Please work out the coil for one tooth of a twelve-tooth servo motor stator. Four in series make a phase, in star, on a 200 V drive that gives 5 A continuously.

Rated torque takes 154 ampere-turns rms on each tooth. Each turn adds an estimated 4.3 V of line back-EMF at 4,000 rpm.

The insulated tooth is 5.3 mm across and 62.2 mm along the shaft, its four corners rounded to 1.2 mm. Insulating walls bound the coil at 19.75 and 31.05 mm from the motor's axis. Teeth stand 30° apart, all wound alike; some slots take a 0.25 mm paper between coils. At either end, other parts begin 7.5 mm beyond the 59 mm steel stack.

Both wire ends go to forks, cut to suit your wire, 32.25 mm from the axis, 4.65 mm either side of the tooth's centreline and 4.95 mm behind the steel. Expect 110 °C; we need 360,000 a year.

The turns follow from the drive. Thirty would need 154 / 30 = 5.1 A, over its limit. Forty-five would give 45 × 4.3 = 193 V at top speed and leave a 200 V drive almost nothing to push current with. I take 35, which need 4.4 A and give about 150 V.

The slot widens outward, and the coil widens with it, from 2.4 mm of build at the inner wall to 5.5 mm at the outer. An even 2.4 mm would waste over a third of the space. Neighbouring coils stay about 0.4 mm apart, enough for the paper. The end turns reach 7.1 mm beyond the steel, inside the 7.5 mm allowed.

Each coil side has about 45 mm² of room. Thirty-five turns of 0.9 mm enamelled copper fill 35 × 0.636 = 22 mm², or half, which round wire can reach without pressing. It is wound straight on to its insulated tooth.

The model, in CadQuery:

```python
"""Coil. X runs out along the tooth from the motor's axis, Z to the rear from the middle of the steel stack."""

import math
import cadquery as cq

TEETH = 12
WIRE_D = 0.9
STACK_L = 59
TOOTH_W = 4.8
TIP_X = 19.5
YOKE_X = 31.3
SADDLE_H, SADDLE_R, LINING_T, COIL_GAP = 1.6, 1.2, 0.25, 0.2
OUTER_WALL = (2.4, 14.4, 4)
TERMINAL_XY = (32.25, 3.6)
TERMINAL_SEAT = 3
PRONG_W = 1.2
FORK_AT = 3.5
FORK_X = (PRONG_W + WIRE_D) / 2
COIL_IN, COIL_OUT, EYE_W = TIP_X + LINING_T, YOKE_X - LINING_T, TOOTH_W + 2 * LINING_T
HALF_TOOTH = math.radians(180 / TEETH)
TERMINAL_Z = STACK_L / 2 + OUTER_WALL[2] - TERMINAL_SEAT

length = STACK_L + 2 * SADDLE_H


def outline(build):
    return (
        cq.Sketch()
        .rect(EYE_W + 2 * build, length + 2 * build)
        .vertices()
        .fillet(SADDLE_R + build)
    )


inner, outer = [
    outline(x * math.tan(HALF_TOOTH) - COIL_GAP - EYE_W / 2) for x in (COIL_IN, COIL_OUT)
]
eye = cq.Workplane("YZ").placeSketch(outline(0)).extrude(YOKE_X)

# the wire's ends, squeezed in the forks
wire_ends = (
    cq.Workplane("YZ", origin=(TERMINAL_XY[0], 0, 0))
    .pushPoints([
        (side * (TERMINAL_XY[1] + FORK_X), TERMINAL_Z + FORK_AT + WIRE_D / 2)
        for side in (-1, 1)
    ])
    .box(WIRE_D, WIRE_D, 2 * (TERMINAL_XY[0] - COIL_OUT))
)

coil = (
    cq.Workplane("YZ", origin=(COIL_IN, 0, 0))
    .placeSketch(inner, outer.moved(cq.Location(cq.Vector(0, 0, COIL_OUT - COIL_IN))))
    .loft(ruled=True)
    .cut(eye)
    .union(wire_ends)
)

result = coil
```
